Design one blade of a two-blade folding propeller for a toy drone; it turns anticlockwise seen from above, at up to 7,400 rpm, and the pair lifts 0.36 N. The blade swings on a 3.2 mm post, 6 mm from the rotor axis, between two hub plates 2.5 mm apart. A pillar 2.4 mm thick, swelling to 4.4 mm round at the rotor axis, stands across the hub's middle and should stop the blade at 90° to either side. A guard bar passes 69 mm from the rotor axis, and the motor housing's top lies 4.3 mm below the middle of the gap. The blade must swing freely, throw itself straight, and survive hitting walls and grass. Make 800,000 a year.

Large diameter saves power, so the tip goes out to 62 mm from the rotor axis and leaves 7 mm to the guard. PA6 is tough and bends rather than snaps. Injection moulding forms the twisted surface directly.

The root is 2.35 mm thick, which leaves 0.15 mm between the plates, and its 3.4 mm hole turns freely. Its shoulders stand 4.7 mm to each side. The pillar's face is 6 − 1.2 = 4.8 mm from the post's axis, so they are still 0.1 mm clear of it at 90°. The pillar's 4.4 mm round makes the stop: the root's sloping flank meets it at 88° with the hole centred on the post, and at about 91° once the hole's play of 0.1 mm to each side is taken up.

The chord is about 14 mm near the root and 7 mm at the tip, and the pitch falls from 15° to about 8°, since the tip moves faster. The section is 1 to 0.8 mm thick over most of the span and stays full almost to the 0.25 mm trailing edge, so the melt can fill it.

At full speed a blade of about 0.6 g, centred 27 mm out, pulls 0.0006 × 775² × 0.027 = 10 N. Beside the hole there are 9.6 mm² of nylon, so the stress is about 1 MPa.

The part in build123d (millimetres):

```python
"""Propeller blade A."""

import functools
import math
from build123d import *

FINE_DRAFT = 0.6
PIVOT_R = 6
PIVOT_D = 3.2
PIVOT_PLAY = 0.2
ROOT_T = 2.35
ROOT = ((-3.2, -2.6, 2.4), (2.7, -4.7, 0.4), (4.6, -4.2, 1), (8, -0.7, 0.5))  # half of the blade's root, from its pivot
BLADE = ((9, 3.2, 0.1, -3.4, -0.1, 1.4), (17.5, 6.7, 2.3, -7, -1.3, 1), (19.7, 6.7, 2.3, -7.7, -1.6, 0.9), (63, 4.9, 0.5, -2.2, -0.4, 0.8))
TIP_R, TIP_CORNER, CAMBER, EDGE_T = 62, 1.6, 0.035, 0.25
FULLNESS = ((0, 0), (0.05, 0.65), (0.3, 1), (0.6, 0.9), (0.85, 0.62), (1, 0))  # share of the chord, and of the thickness over the edges'; it stays 0.6 thick to near the trailing edge so that it fills


def slope(degrees):
    return math.tan(math.radians(degrees))


def both_flanks(half):
    """A half outline and its mirror image about y = 0."""
    return [*half, *((p[0], -p[1], *p[2:]) for p in reversed(half))]


def plan(points, z=0, inset=0, on=Plane.XY):
    """A face through (x, y) or (x, y, corner radius), z above the plane, moved in by inset."""
    spots = [Vector(p[0], p[1], z) for p in points]
    hand = math.copysign(1, sum(a.cross(b).Z for a, b in zip(spots, spots[1:] + spots[:1])))
    corners = []
    for k, spot in enumerate(spots):
        come, go = (spot - spots[k - 1]).normalized(), (spots[(k + 1) % len(spots)] - spot).normalized()
        turn = math.atan2(come.cross(go).Z, come.dot(go))
        left = Vector(0, 0, 1).cross(come + go).normalized()
        spot = spot + left * (hand * inset / math.cos(turn / 2))
        if len(points[k]) < 3 or not points[k][2]:
            corners.append([spot])
            continue
        r = max(points[k][2] - inset * hand * math.copysign(1, turn), 0.2)
        run = r * math.tan(abs(turn) / 2)
        corners.append([spot - come * run, spot + left * math.copysign(r / math.cos(turn / 2) - r, turn), spot + go * run])
    edges = []
    for corner, following in zip(corners, corners[1:] + corners[:1]):
        if len(corner) == 3:
            edges.append(Edge.make_three_point_arc(*corner))
        edges.append(Edge.make_line(corner[-1], following[0]))
    return on.location * Face(Wire(edges))


def through(*faces, ruled=True):
    return Solid.make_loft([face.outer_wire() for face in faces], ruled)


def block(points, z0, z1, draft=FINE_DRAFT, inset=0, on=Plane.XY):
    """The outline at z0, drawn out to z1 and narrowing by the draft."""
    return through(plan(points, z0, inset, on), plan(points, z1, inset + abs(z1 - z0) * slope(draft), on))


def blade_stations():
    """The rows of BLADE at even steps, with x from the pivot."""
    first, last = BLADE[0][0], BLADE[-1][0]
    for k in range(19):
        r = first + (last - first) * k / 18
        a, b = next((a, b) for a, b in zip(BLADE, BLADE[1:]) if r <= b[0])
        _, lead, lead_z, trail, trail_z, thick = (u + (v - u) * (r - a[0]) / (b[0] - a[0]) for u, v in zip(a, b))
        rise = CAMBER * (lead - trail) * min(k / 3 + 0.1, 1)
        yield r - PIVOT_R, [(lead, lead_z, EDGE_T), ((lead + trail) / 2, (lead_z + trail_z) / 2 + rise, thick), (trail, trail_z, EDGE_T)]


def aerofoil(x, line):
    """A cambered section, full behind its nose and drawn out to a fine trailing edge."""
    (lead, lead_z, _), (_, middle_z, thick), (trail, trail_z, _) = line
    rise = middle_z - (lead_z + trail_z) / 2
    top, bottom = ([Vector(x, lead + (trail - lead) * u, lead_z + (trail_z - lead_z) * u + 4 * rise * u * (1 - u) + way * (EDGE_T + (thick - EDGE_T) * full) / 2) for u, full in FULLNESS] for way in (1, -1))
    shares = [math.sqrt(u) + u for u, _ in FULLNESS]
    return Face(Wire([Edge.make_spline(top, parameters=shares), Edge.make_line(top[-1], bottom[-1]), Edge.make_spline(bottom, parameters=shares), Edge.make_line(bottom[0], top[0])]))


@functools.cache
def make_blade_a():
    """Turns anticlockwise seen from above: its leading edge is on +y. Origin on the pivot."""
    tip, (_, lead, _, trail, _, _) = TIP_R - PIVOT_R, BLADE[-1]
    with BuildPart() as blade:
        loft([aerofoil(*station) for station in blade_stations()])
        add(block([(0, -15), (tip - 12, -15), (tip, trail + 0.1, TIP_CORNER), (tip - 0.6, lead - 0.1, TIP_CORNER), (tip - 12, 15), (0, 15)], -6, 6, 0), mode=Mode.INTERSECT)
        add(block(both_flanks(ROOT), -ROOT_T / 2, ROOT_T / 2, 0))
        Hole((PIVOT_D + PIVOT_PLAY) / 2)
    return blade.part


result = make_blade_a()
```
